This plate closes the outer side of a trailer mover's track frame, inside the rubber belt. Datum: midway between the wheel axles; x along the track, y up, mm.
- Wheel axles: 14 mm journals at x ±200, y 0, adjustable 3 either way. An M8 bolt through each clamps the plate between a 26 mm spacer inside and a steel slider outside, 32 mm high. The slider's M5 tension screw bears on the plate's end, at x ±224, y 0.
- Ties: 12 mm, tapped M6, at x ±45, y −2.4 and 25.6, ending 0.5 short of the plate; 18 mm sleeves round them bear on it.
- Roller axles: 12 mm, tapped M6, at x −70, 0, 70, y −39.5, reaching 3 past the plate's inner face.
- Sprocket hubs: 33 mm, at x ±97.3, y 11.6, reaching 4.4 past that face and moving 3 either way. The chains from there to the wheels must be visible. Their upper runs, 11.5 mm high, lie at y 37 to 38 between x ±133 and ±175; a 114 mm disc on each wheel hides what is behind it.
- Clamp screws behind, for a 5 mm key: x ±18, y −2.4 and 25.6.
- Cover and handle screws: M4 at x ±125, y −20 and 36; M5 at x ±72, y −13; M6 at x ±14, y 15.
- Belt's inside: 57.5 from the axle line.
- Load at a wheel axle: up to 4 kN along x, towards the middle, and 1.2 kN along y. Outdoors. 1,000 a year.

Nearly everything here is a hole in one plane, so the part is a 6 mm 6061-T6 plate, laser-cut and then milled and tapped. It is anodised against the weather.

The outline is 448 × 102 mm with 25 mm corners, which leaves 6.5 mm to the belt above and below. The axle slots are 14.3 mm wide and give the 3 mm of travel each way. Slots 38 mm wide clear the moving sprocket hubs by 2.5 mm at the sides. 8 mm holes let the key through to the clamp screws.

Two 42 × 56 mm windows show the chains. They lie at y −12 to 44, where the upper runs show beside the wheels' discs. Windows 12 mm lower, nearly centred on the plate, would miss the chains: they would end at y 32, where the upper runs only begin, and show no more of the lower runs than a 5 mm edge in one corner. The 7 mm of metal left above the windows bears some 60 MPa, and the plate yields at 240.

The tie screws are countersunk to sit flush; the sink is 3.4 mm deep and leaves 2.6 mm of metal. Each roller axle sits in a 12.2 mm pocket, 3 mm deep, so the pocket takes its side load and the screw only holds it in. The cover and handle screws get threads in the full 6 mm, so no loose nuts are needed inside the belt.

CAD program (CadQuery, mm):

```python
"""Outer plate. Here the wheel axles lie at y = 70, and the inner face at z = 0."""

import math
import cadquery as cq

CLEAR = {3: 3.4, 4: 4.5, 5: 5.5, 6: 6.6, 8: 9}
SINK = {4: 8.96, 5: 11.2, 6: 13.44}
WHEEL_X, AXLE_Z = 200, 70
BELT_LAND_R = 57.5
WHEEL_TEETH = 28
SPINE_END = 224
OUTER_T = 6
COVER_SCREWS = [(x, z) for z in (50, 106) for x in (-125, 125)]
HANDLE_Z = 85
HANDLE_SCREW_X = 14
TAB_SCREW_X, TAB_SCREW_Z = 72, 57
ROLLER_BEARING = (12, 24, 6, 15.8)
AXLE_END = (14, 5)
TAKE_UP = 3
CHAIN_CENTRES = 103.4
CHAIN_RISE = 180 / WHEEL_TEETH  # degrees from wheel axle up to sprocket hub: half a tooth of the belt wheels
MOTOR_X, MOTOR_Z = WHEEL_X - CHAIN_CENTRES * math.cos(math.radians(CHAIN_RISE)), AXLE_Z + CHAIN_CENTRES * math.sin(math.radians(CHAIN_RISE))
LOCK_X = 18
LOCK_KEY_HOLE = 8
PINION_HOLE = 38
TIE_X = 45
TIE_SPREAD = 14
END_POCKET_DEEP = 3
END_PLAY = 0.2
ROLLER_D = 36
ROLLERS_X = (-70, 0, 70)
ROLLER_Z = AXLE_Z - BELT_LAND_R + ROLLER_D / 2
OUTER_HALF = 51

COVER_HOLES = [(x, z, 4) for x, z in COVER_SCREWS] + [(side * x, z, m) for x, z, m in ((TAB_SCREW_X, TAB_SCREW_Z, 5), (HANDLE_SCREW_X, HANDLE_Z, 6)) for side in (-1, 1)]
TIES = [(side * TIE_X, MOTOR_Z + up * TIE_SPREAD) for side in (1, -1) for up in (-1, 1)]
ROLLER_AXLES = [(x, ROLLER_Z) for x in ROLLERS_X]
LOCK_SCREWS = [(side * LOCK_X, MOTOR_Z + up * TIE_SPREAD) for side in (1, -1) for up in (-1, 1)]
AXLE_SLOT_D = AXLE_END[0] + 0.3

windows = (  # windows on the chains' upper runs
    cq.Workplane("XY")
    .pushPoints([(side * (MOTOR_X + WHEEL_X + 11) / 2, AXLE_Z + 16) for side in (-1, 1)])
    .rect(42, 56)
    .extrude(OUTER_T)
    .edges("|Z")
    .fillet(10)
)

plate = (
    cq.Workplane("XY")
    .pushPoints([(0, AXLE_Z)])
    .rect(2 * SPINE_END, 2 * OUTER_HALF)
    .extrude(OUTER_T)
    .edges("|Z")
    .fillet(25)
    .pushPoints([(-WHEEL_X, AXLE_Z), (WHEEL_X, AXLE_Z)])
    .slot2D(2 * TAKE_UP + AXLE_SLOT_D, AXLE_SLOT_D)
    .cutBlind(OUTER_T)
    .pushPoints([(-MOTOR_X, MOTOR_Z), (MOTOR_X, MOTOR_Z)])
    .slot2D(2 * TAKE_UP + PINION_HOLE, PINION_HOLE)
    .cutBlind(OUTER_T)
    .cut(windows)
    .pushPoints(LOCK_SCREWS)  # a long key reaches the clamp screws
    .circle(LOCK_KEY_HOLE / 2)
    .cutBlind(OUTER_T)
    .pushPoints(ROLLER_AXLES)
    .circle((ROLLER_BEARING[0] + END_PLAY) / 2)
    .cutBlind(END_POCKET_DEEP)
    .pushPoints(ROLLER_AXLES)
    .circle(CLEAR[6] / 2)
    .cutBlind(OUTER_T)
)
for x, z, m in COVER_HOLES:
    plate = plate.pushPoints([(x, z)]).circle(m / 2).cutBlind(OUTER_T)

result = (
    plate.faces(">Z")
    .workplane(origin=(0, 0, OUTER_T))
    .pushPoints(TIES)
    .cskHole(CLEAR[6], SINK[6], 90)
)
```
